- Holds two batteries down on the floor of a box, and keeps them from sliding sideways.
- Datum: the middle of the row, at floor level.
- Batteries: side by side, 302 long, 98 deep, 95 high, together 7 kg.
- Live terminals stand up from their tops, from 30 behind the row's long centre line.
- Two angles on the floor, before and behind the row, keep the batteries from sliding forward or back, with 0.2 of play each.
- Foam 3 thick lies between part and batteries, and should be squeezed to 2.
- A motor driver stands at each end, 180 from the middle.
- The floor can be reached from below.
- Load: 70 N upward or sideways, as when the machine rolls over.
- Dry but shaken; cables pass close by.
- One per mower, 400 a year.

One strip over both batteries holds them down and boxes them in at the ends. It is 1.5 mm S235, 30 wide, laser-cut and bent four times into a bridge with two feet.

Inside it measures 306 × 97, which is the batteries plus 2 mm of squeezed foam on each side and on top. The feet end at 177 from the middle, 3 mm short of the motor drivers. Each has a 6.6 mm hole for an M6 bolt, so the strap comes off to change a battery.

With 70 N pushing up, the corners see about 70 × 306 / 12 = 1.8 N m. On 11.25 mm³ that is 159 MPa, under the yield of 235.

The strip's edge stays 15 mm from the terminals, and a powder coat insulates it. Its cut edges are broken by 0.3 mm, to spare coat and cables.

CAD program (build123d, mm):

```python
"""Battery strap."""

import math
from build123d import *

SIDES = (1, -1)  # left, right
CLEAR = {3: 3.4, 4: 4.5, 5: 5.5, 6: 6.6, 8: 9, 10: 11, 16: 17.5}  # clearance holes, ISO 273
SKIN = 1.5  # sheet thickness
EDGE_BREAK = 0.3  # cut edges that a hand meets are brushed off at the bench, before coating
BATTERY, BATTERY_AT = (151, 98, 95), [(75.5, 212), (-75.5, 212)]
STRAP_W = 30
STRAP_FOOT = 24
STRAP_PAD = 2


def folded(points, t, radius=None):
    """The section of a folded sheet: thickness t lies to the left of the line, and the inside radius is t unless given."""
    radius = radius or t
    points = [Vector(p) for p in points]
    ways = [(b - a).normalized() for a, b in zip(points, points[1:])]
    left = [Vector(-w.Y, w.X) * t for w in ways]
    with BuildSketch() as section:
        with BuildLine():
            last = points[0]
            Line(last, last + left[0])
            for k, corner in enumerate(points[1:-1]):
                turn = math.atan2(ways[k].cross(ways[k + 1]).Z, ways[k].dot(ways[k + 1]))
                back = (radius + t if turn > 0 else radius) * math.tan(abs(turn) / 2)
                start, end = corner - ways[k] * back, corner + ways[k + 1] * back
                for out in (0, 1):
                    Line(last + left[k] * out, start + left[k] * out)
                    TangentArc(start + left[k] * out, end + left[k + 1] * out, tangent=ways[k])
                last = end
            Polyline(last, points[-1], points[-1] + left[-1], last + left[-1])
        make_face()
    face = section.face()
    return face if face.normal_at().Z > 0 else -face


STRAP_X = BATTERY_AT[0][0] + BATTERY[0] / 2 + STRAP_PAD
STRAP_BOLTS = [(s * (STRAP_X + STRAP_FOOT - 9), BATTERY_AT[0][1]) for s in SIDES]


def battery_strap_blank():
    x, z = STRAP_X, BATTERY[2] + STRAP_PAD
    with BuildPart() as strap:
        with BuildSketch(Plane.XZ):
            add(folded([(-x - STRAP_FOOT, 0), (-x, 0), (-x, z), (x, z), (x, 0), (x + STRAP_FOOT, 0)], SKIN))
        extrude(amount=STRAP_W / 2, both=True)
        with Locations(*[(x, 0) for x, _ in STRAP_BOLTS]):
            Hole(CLEAR[6] / 2)
    return strap.part


blank = battery_strap_blank()
t = SKIN

def through(edge):
    return math.isclose(edge.length, t, abs_tol=0.01)

with BuildPart() as piece:
    add(blank)
    cuts = piece.faces().filter_by(lambda face: any(map(through, face.edges())))
    chamfer(cuts.edges().filter_by(lambda edge: not through(edge) and not edge.is_closed), EDGE_BREAK)

result = piece.part
```
